Folding drone arms are held up on the ground by a hand-released catch; this is its moving part. Datum: the arm's fold axis, x outward, z up.

- Turns on a 4.96 mm journal at x -22.5, z 11, in a gap 7.4 mm wide.
- Holds a 4 mm steel pin on the arm, at x -13.5, z 17.5 when the arm is up. The pin pulls with 177 N, directly away from the journal.
- Must not be opened by that load, and must let the pin snap in as the arm rises.
- A coil spring, 4.8 mm outside, pushes outward at z 22 from the inboard side; its end sits at x -21.
- Passes up through a plate, z 28 to 30, in a slot 8.6 mm wide from x -30.9 to -18.8. The slot's ends limit its 22 degree swing.
- Worked by one finger above the plate, outdoors.
- 1,200 a year.

Hook and finger lever are one flat profile, 7 mm thick, milled from 7075 and anodised red so that the release is easy to find.

The hook's holding face is an arc about the journal, 13.1 mm in radius. The pin's pull therefore points through the pivot and neither opens nor wedges the hook. It laps 2.2 mm past the line from journal to pin. A ramp on the nose lets the rising pin lift it.

The lever stands about 14 mm above the plate, and the finger presses some 31 mm above the journal. With a dry PTFE film and a friction coefficient of about 0.1, release under load takes 177 × 0.1 × (13.1 + 2.5) / 31 = 9 N at the finger for hook and journal, plus a few newtons for the spring.

Its outer face lies at x -18.8, so it rests on the slot's end when shut. A shallow 5.3 mm seat in the back keeps the spring in place. The journal's bore has a 0.3 mm lead-in on one side, and at least 1.8 mm of metal around it.

CAD program (CadQuery, mm):

```python
"""Latch. The hook's face is an arc about the pivot, so that no load on the arm turns it; its ramp lets the catch pin lift it as the arm is raised."""

import math
import cadquery as cq

PIN_LEAD_IN = 0.3
PLATE_T = 2
TOP_Z = 542
PIVOT_Z = 512
BLOCK_TOP = TOP_Z - PLATE_T - PIVOT_Z
LATCH_AT = (-22.5, 11)
LATCH_T = 7
LATCH_BOSS = 4.3
LEVER_FRONT = -18.8
LEVER_BACK = -23.2
LEVER_TOP = 45
CATCH_AT = (-13.5, 17.5)
CATCH_D = 4
HOOK_LAP, HOOK_PLAY, HOOK_THROAT, HOOK_RAMP, HOOK_CROWN = 2.2, 0.02, 2.6, (18, 1.2), (-12.5, 24.5)
LATCH_PIN_STEPS = (6, 5, 4)
SPRING_Z = 22
SPRING_SEAT_D = 5.3
SPRING_SEAT = -21


def turned(x, y, angle):
    c, s = math.cos(math.radians(angle)), math.sin(math.radians(angle))
    return x * c - y * s, x * s + y * c


def tan(angle):
    return math.tan(math.radians(angle))


def hook_angle():
    return math.degrees(math.atan2(CATCH_AT[1] - LATCH_AT[1], CATCH_AT[0] - LATCH_AT[0]))


def on_latch(along, above):
    """A point of the hinge, from the latch's pivot along its line to the catch pin."""
    x, z = turned(along, above, hook_angle())
    return LATCH_AT[0] + x, LATCH_AT[1] + z


radius = math.dist(CATCH_AT, LATCH_AT) + CATCH_D / 2 + HOOK_PLAY
nose, root = (on_latch(math.sqrt(radius ** 2 - above ** 2), above) for above in (-HOOK_LAP, HOOK_THROAT))
front, back, low = LATCH_AT[0] + LATCH_BOSS, LATCH_AT[0] - LATCH_BOSS, LATCH_AT[1] - LATCH_BOSS
corners = [(*nose, 0.3), (*on_latch(radius + 0.5, -HOOK_LAP), 0.5), (*on_latch(*HOOK_RAMP), 1.5), (*HOOK_CROWN, 4), (LEVER_FRONT, BLOCK_TOP - 2.5, 1.6),
           (LEVER_FRONT, LEVER_TOP - 5.5, 8), (LEVER_BACK - 1, LEVER_TOP, 2), (LEVER_BACK - 4, LEVER_TOP - 3, 2), (LEVER_BACK, LEVER_TOP - 7, 4),
           (LEVER_BACK, SPRING_Z - 4.5, 3), (back, LATCH_AT[1] + 2, 4), (back, low, 4.2), (front, low, 4.2),
           (front, root[1] - (root[0] - front) * tan(hook_angle()), 3), (*root, 1.6)]

side = cq.Workplane("XZ").moveTo(*nose)
for x, z, _ in corners[1:]:
    side = side.lineTo(x, z)
latch = side.threePointArc(on_latch(radius, 0), nose).close().extrude(LATCH_T / 2, both=True)
for x, z, r in corners:
    latch = latch.edges("|Y").edges(cq.selectors.NearestToPointSelector((x, 0, z))).fillet(r)

latch = (
    latch.copyWorkplane(cq.Workplane("ZX", origin=(0, LATCH_T / 2, 0)))
    .pushPoints([(LATCH_AT[1], LATCH_AT[0])])
    .cskHole(LATCH_PIN_STEPS[1], LATCH_PIN_STEPS[1] + 2 * PIN_LEAD_IN, 90)
)
spring_seat = cq.Workplane("YZ", origin=(SPRING_SEAT, 0, SPRING_Z)).circle(SPRING_SEAT_D / 2).extrude(-LATCH_BOSS)

result = latch.cut(spring_seat)
```
